- The last piece of a robot arm: tools are bolted to it, and a reducer turns it.
- Datum: the tool face, to ISO 9409-1-31.5-4-M5: four M5 threads on a 31.5 mm circle, a 40 mm pilot, a 20 mm recess and a 5 mm dowel hole. Tools may use 6 mm of the pilot's height.
- The reducer's output face lies 11 mm behind. It has a centring recess of 20 mm, 2 mm deep, eight M2.5 threads on a 46 mm circle, and a slot for a 2.5 mm pin on that circle, midway between two threads.
- The reducer's housing is 66 mm across; stay within it.
- Loads: 7 kg centred 101 mm in front of the face, and 23 N m of peak torque.
- Tools are changed often, amid coolant spray.
- 6,000 a year.

M5 threads that are used at every tool change wear quickly in aluminium. So the flange is C45 steel, turned from bar, drilled and tapped, then nickel plated against coolant with the fits masked.

Only 11 mm lies between tool face and reducer, and the pilot needs 6 of them. That leaves a disc 5 mm thick and 64 mm across. The eight M2.5 screws sit outside the 40 mm pilot, and their heads are sunk 2.7 mm into the disc, just below its surface. A tool can then use the pilot's full height. There is 2.3 mm of steel under each head.

By friction the screws hold about 8 × 1.7 kN × 0.15 × 23 mm = 47 N m, twice the peak. A 20 mm spigot behind centres the flange, and a 2.5 mm pin clocks it.

The M5 threads run right through to the back face, for the longest grip. A tool's screws must reach in less than 11 mm: longer ones press on the reducer's face and strain the M2.5 screws. The centre stays solid behind a recess 4 mm deep, so coolant has no way in there. It can still come through the M5 threads and the dowel hole to the back face. So the flange must be fitted with a thin ring of liquid gasket round the spigot, inside the circle of threads, to keep it out of the reducer.

The part in build123d (millimetres):

```python
"""Tool flange."""

import math
from collections import namedtuple
from build123d import *

WRIST = 80  # wrist centre to the flange face
PITCH = {2: 0.4, 2.5: 0.45, 3: 0.5, 4: 0.7, 5: 0.8, 6: 1, 8: 1.25}  # metric coarse
CLEAR = {2: 2.4, 2.5: 2.9, 3: 3.4, 4: 4.5, 5: 5.5, 6: 6.6, 8: 9, 10: 11}
LEAD_IN = 0.5
FIT = 0.03
PIN = {2.5: 6, 3: 8, 4: 10}  # ISO 2338, diameter: length. One clocks each flange that passes an axis's torque
Taps = namedtuple("Taps", "seats m depth through", defaults=[False])  # a seat's z points out of the metal
Holes = namedtuple("Holes", "seats d depth")
Reams = namedtuple("Reams", "seats d depth through", defaults=[False])


def polar(r, angle, at=(0, 0)):
    return at[0] + r * math.cos(math.radians(angle)), at[1] + r * math.sin(math.radians(angle))


def ring(d, n, first=0, at=(0, 0)):
    return [polar(d / 2, first + 360 * k / n, at) for k in range(n)]


def on_z(points, z, way=1):
    return [Location(Plane((u, v, z), x_dir=(1, 0, 0), z_dir=(0, 0, way))) for u, v in points]


def on(seat, points, z=0):
    return [seat * Pos(u, v, z) for u, v in points]


def turned(*profile):
    """A solid of revolution about z through (radius, z) corners."""
    with BuildPart(mode=Mode.PRIVATE) as part:
        with BuildSketch(Plane.XZ):
            with BuildLine():
                Polyline(*profile, close=True)
            make_face()
        revolve(axis=Axis.Z)
    return part.part


def cutters(feature):
    if isinstance(feature, Taps):  # the thread at its major diameter; a blind tap drill goes three pitches deeper
        r, core, deep = feature.m / 2, (feature.m - PITCH[feature.m]) / 2, feature.depth + 3 * PITCH[feature.m]
        foot = [(0, -feature.depth)] if feature.through else [(core, -feature.depth), (core, -deep), (0, -deep - core * math.tan(math.radians(20)))]
        tool = turned((0, 0), (r, 0), (r, -feature.depth), *foot)
        return [seat * tool for seat in feature.seats]
    if isinstance(feature, Reams):  # the drill is 0.2 under size, and in a blind hole goes 0.5 deeper
        r, deep = feature.d / 2, feature.depth + 0.5
        foot = [(0, -feature.depth)] if feature.through else [(r - 0.1, -feature.depth), (r - 0.1, -deep), (0, -deep - (r - 0.1) * math.tan(math.radians(20)))]
        tool = turned((0, 0), (r, 0), (r, -feature.depth), *foot)
        return [seat * tool for seat in feature.seats]
    if isinstance(feature, Holes):
        tool = turned((0, 0), (feature.d / 2, 0), (feature.d / 2, -feature.depth), (0, -feature.depth))
        return [seat * tool for seat in feature.seats]
    profile, top = [(0, 0)], 0
    for d, depth in feature.steps:
        profile += [(d / 2 + LEAD_IN, -top), (d / 2, -top - LEAD_IN), (d / 2, -depth)]
        top = depth
    return [feature.seat * turned(*profile, (0, -top))]


def drill(*features):
    """Cuts tapped, reamed and plain holes and stepped bores out of the part that is being built."""
    add([tool for feature in features for tool in cutters(feature)], mode=Mode.SUBTRACT)


def pin_hole(seat, at, d, through=0, grip=0):
    """The reamed hole for half a dowel pin, or right through so much metal."""
    return Reams(on(seat, [at]), d - grip, through or PIN[d] / 2, through > 0)


Gear = namedtuple("Gear", "od flange pcd n m body depth out_z out_d out_pcd out_n out_m shaft bore in_pcd in_n in_m tail nose", defaults=[0, 0])  # a hollow input stands out by its tail below, or by its nose above
J6_GEAR = Gear(66, 15, 58, 6, 3, 48, 7, 17, 51, 46, 8, 2.5, 8, 0, 0, 0, 0)  # size 14, with an input shaft
PILOT_DEPTH = 2  # recess in each output face


def pilot(gear):
    return max(gear.shaft + 8, 20)


def output_pin(gear):
    return polar(gear.out_pcd / 2, 180 / gear.out_n)


NOSE = 52
Round = namedtuple("Round", "outside inside")  # (radius, z) corners, each from the low end up
BREAK = 0.4
LIP = PILOT_DEPTH - 0.2


def stepped(z, steps, way=1, lead=BREAK):
    """The corners of an outside (way 1) or a bore (way -1) through steps (diameter, up to z), with a lead-in on each proud edge."""
    corners = []
    for k, (d, top) in enumerate(steps):
        low, high = (d > 0 and (not 0 <= n < len(steps) or way * (d - steps[n][0]) > 0) for n in (k - 1, k + 1))
        corners += [(d / 2 - way * lead, z), (d / 2, z + lead)] if low else [(d / 2, z)]
        corners += [(d / 2, top - lead), (d / 2 - way * lead, top)] if high else [(d / 2, top)]
        z = top
    return corners


def spun(shape):
    return turned(*shape.outside, *shape.inside[::-1])


FLANGE_PCD, FLANGE_PILOT, FLANGE_RECESS, DOWEL = 31.5, 40, 20, 5
FLANGE_BACK, FLANGE_DISC = NOSE + J6_GEAR.out_z - WRIST, 5  # the screws are sunk in the disc, so that all 6 of the pilot are free
FLANGE_SCREWS, DOWEL_AT = ring(FLANGE_PCD, 4, 45), [(FLANGE_PCD / 2, 0)]
FLANGE_SHAPE = Round(stepped(FLANGE_BACK - LIP, [(pilot(J6_GEAR) - FIT, FLANGE_BACK), (J6_GEAR.od - 2, FLANGE_BACK + FLANGE_DISC), (FLANGE_PILOT - FIT, 0)]),
                     stepped(FLANGE_BACK - LIP, [(0, -4), (FLANGE_RECESS, 0)], -1))
FLANGE_TAPS, FLANGE_DOWEL = Taps(on_z(FLANGE_SCREWS, 0), 5, -FLANGE_BACK, True), Holes(on_z(DOWEL_AT, 0), DOWEL, -FLANGE_BACK)
FLANGE_HOLES = Holes(on_z(ring(J6_GEAR.out_pcd, J6_GEAR.out_n, 180 / J6_GEAR.out_n), FLANGE_BACK + FLANGE_DISC), CLEAR[J6_GEAR.out_m], FLANGE_DISC)
FLANGE_POCKETS = Holes(FLANGE_HOLES.seats, 5, J6_GEAR.out_m + 0.2)
FLANGE_PIN = pin_hole(Pos(0, 0, FLANGE_BACK + FLANGE_DISC) * Rot(0, 0, 180 / J6_GEAR.out_n), output_pin(J6_GEAR), J6_GEAR.out_m, FLANGE_DISC)

with BuildPart() as flange:
    add(spun(FLANGE_SHAPE))
    drill(FLANGE_POCKETS)
    drill(FLANGE_TAPS, FLANGE_DOWEL, FLANGE_PIN, FLANGE_HOLES)

result = flange.part
```
